- Purpose: ends the slewing of a manipulator's turret before its supply cable is over-twisted.
- It hangs under the turret's deck, whose underside is 135 mm above the fixed hub plate.
- On the hub stands a stop block, 15 mm high, from 175 to 225 mm radius. Its two flanks are cut to meet a lug with upright edges, 30 mm apart.
- The slewing drive fills the space inside 167.5 mm radius.
- The drive can push with 3 kNm at the stop, from either side. Beginners will hit it often.
- One per machine, 20 a year.

At 195 mm radius, 3 kNm becomes 15.4 kN on the lug's edge, almost at the end of a long arm. So the lug widens upward, from 30 mm at the tip to 140 mm at the deck.

It reaches down 130 mm. That clears the hub by 5 mm and overlaps the block by 10 mm. The edges stay upright for the last 12 mm, so the block always meets a straight flank. Contact pressure is 15,400 / (20 × 10) = 77 MPa.

The highest bending stress lies a little above the tip, where the lug is about 45 mm wide: some 50 MPa. At the deck it is 29 MPa. The rest is reserve for impact.

It is one laser-cut piece of 20 mm S355, welded on. With its inner face at 185 mm radius it passes the drive with 17.5 mm.

The part in OpenSCAD (millimetres):

```openscad
// Slew stop lug, drawn flat: y is up, from the deck's underside, and z is outward, from the inner face at 185 mm radius.

$fn = 96;

HUB_TOP = 615;
SEAT_T = 20;
SLEW_Z = HUB_TOP + SEAT_T;
SLEW_H = 95;
STOP_LUG_T = 20;
STOP_LUG_ROOT = 140;
STOP_LUG_TIP = 30;
STOP_LUG_LIFT = 5;
STOP_BLOCK_T = 15;
DECK_T = 12;
DECK_Z = SLEW_Z + SLEW_H + SEAT_T + DECK_T;

drop = DECK_Z - DECK_T - HUB_TOP;
// Corners are (across, up)
flank = [
    [STOP_LUG_TIP / 2, STOP_LUG_LIFT - drop],
    [STOP_LUG_TIP / 2, STOP_BLOCK_T + 2 - drop],
    [STOP_LUG_ROOT / 2, -10],
    [STOP_LUG_ROOT / 2, 0]
];

module lug() {
    linear_extrude(height = STOP_LUG_T)
        polygon(concat(
            flank,
            [for (i = [len(flank) - 1 : -1 : 0]) [-flank[i][0], flank[i][1]]]
        ));
}

lug();
```
